Heat passes through this part between two thermoelectric modules, 40 x 40 mm at x = ±27 mm from its centre, and the exchangeable 126 x 85 mm tube block of a shaker, which is held within 0.5 °C at 4 to 95 °C. Four M3 screws at (±27, ±33) mm clamp it to a heat sink through insulating bushes (4.5 mm shank, 7 mm flange), with 5.1 mm of flange, washers and head; the block needs M4 threads at (±58.5, ±22) mm and two 3 x 8 mm pins, 3 mm proud, at (±58.5, 34) mm. Each of the 1,000 a year also takes a 3 x 25 mm temperature probe and an 8 x 20 x 3.8 mm cut-out at the front and an M3 earth screw at the rear, all within 16 mm of the middle, and seals the 1.5 mm thick inner edge of a silicone spill apron round its rim.

The block can be changed, so the probe, the cut-out and the earth screw all sit in this plate and the block needs no wiring. Aluminium spreads the heat sideways, as the plate reaches 16 mm past the modules at each end. Both faces are milled flat, because any gap there resists heat.

The 10 mm thickness comes from the clamping screws. Their heads, washers and bush flanges take 5.1 mm and sink into counterbores 6 mm deep, so the block lies flat, and 4 mm of metal stays under the flanges.

The cut-out lies flush in a pocket 3.8 mm deep in the underside, at the front edge. The probe has a 3.1 mm hole beside it, 4 mm above the underside.

A groove 1.2 mm high and 1.5 mm deep runs round the edge, 1 mm below the top. It squeezes the apron's 1.5 mm skin by 0.3 mm, which makes the seal. The pins are pressed into 2.98 mm holes behind the centre line, so the block fits only one way round.

CAD program (OpenSCAD, mm):

```openscad
// Thermal plate.

$fn = 96;
eps = 0.01;

STACK_HOLES = [54, 66];
PLATE_T = 10;
PLATE_R = 3;
BUSH_D = 4.5;
BUSH_FLANGE = 7;
BUSH_SINK = 6;
// round the plate's edge; it squeezes the apron's inner edge tight
GROOVE_LAND = 1;
GROOVE_H = 1.2;
GROOVE_DEEP = 1.5;
CUTOUT = [8, 20, 3.8];
SENSOR_D = 3;
SENSOR_L = 25;
SENSOR_X = -9;
EDGE_HOLE_Z = 4;
// the plate's earth screw
BOND_X = 11;
BOND_DEEP = 9;
BLOCK_D = 85;
LEDGE_W = 126;
BLOCK_HOLES = [117, 44];
PILOTS = [for (s = [-1, 1]) [s * BLOCK_HOLES[0] / 2, 34]];
PILOT_SEAT = [2.98, 5.5];  // pressed in

function corners(pitch) =
    [for (i = [-1, 1], j = [-1, 1]) [i * pitch[0] / 2, j * pitch[1] / 2]];

module rounded_rectangle(w, h, r) {
    offset(r = r)
        square([w - 2 * r, h - 2 * r], center = true);
}

// A blind hole from z = 0 down, with the drill's point.
module drilled(d, depth) {
    rotate_extrude()
        polygon([
            [0, eps],
            [0, -depth - d / 2 / tan(59)],
            [d / 2, -depth],
            [d / 2, eps]
        ]);
}

// It runs out through the front edge of a piece so deep.
module cut_out_pocket(depth) {
    translate([0, (CUTOUT[1] - depth) / 2])
        rounded_rectangle(CUTOUT[0] + 0.2, CUTOUT[1] + 8, 3.5);
}

module plate_outline(grow = 0) {
    rounded_rectangle(LEDGE_W + 2 * grow, BLOCK_D + 2 * grow, PLATE_R + grow);
}

module plate() {
    difference() {
        linear_extrude(PLATE_T)
            plate_outline();

        translate([0, 0, PLATE_T - GROOVE_LAND - GROOVE_H])
            linear_extrude(GROOVE_H)
                difference() {
                    plate_outline(1);
                    plate_outline(-GROOVE_DEEP);
                }

        for (p = PILOTS)
            translate([p[0], p[1], PLATE_T])
                drilled(PILOT_SEAT[0], PILOT_SEAT[1]);

        for (p = corners(BLOCK_HOLES))
            translate([p[0], p[1], -eps])
                cylinder(r = 2, h = PLATE_T + 2 * eps);

        for (p = corners(STACK_HOLES))
            translate([p[0], p[1], 0]) {
                translate([0, 0, -eps])
                    cylinder(r = BUSH_D / 2 + 0.05, h = PLATE_T + 2 * eps);
                translate([0, 0, PLATE_T - BUSH_SINK])
                    cylinder(r = BUSH_FLANGE / 2 + 0.5, h = BUSH_SINK + eps);
            }

        translate([0, 0, -eps])
            linear_extrude(CUTOUT[2] + eps)
                cut_out_pocket(BLOCK_D);

        translate([SENSOR_X, -BLOCK_D / 2, EDGE_HOLE_Z])
            rotate([90, 0, 0])
                drilled(SENSOR_D + 0.1, SENSOR_L - 1);

        translate([BOND_X, BLOCK_D / 2, EDGE_HOLE_Z])
            rotate([-90, 0, 0])
                drilled(3, BOND_DEEP);
    }
}

plate();
```
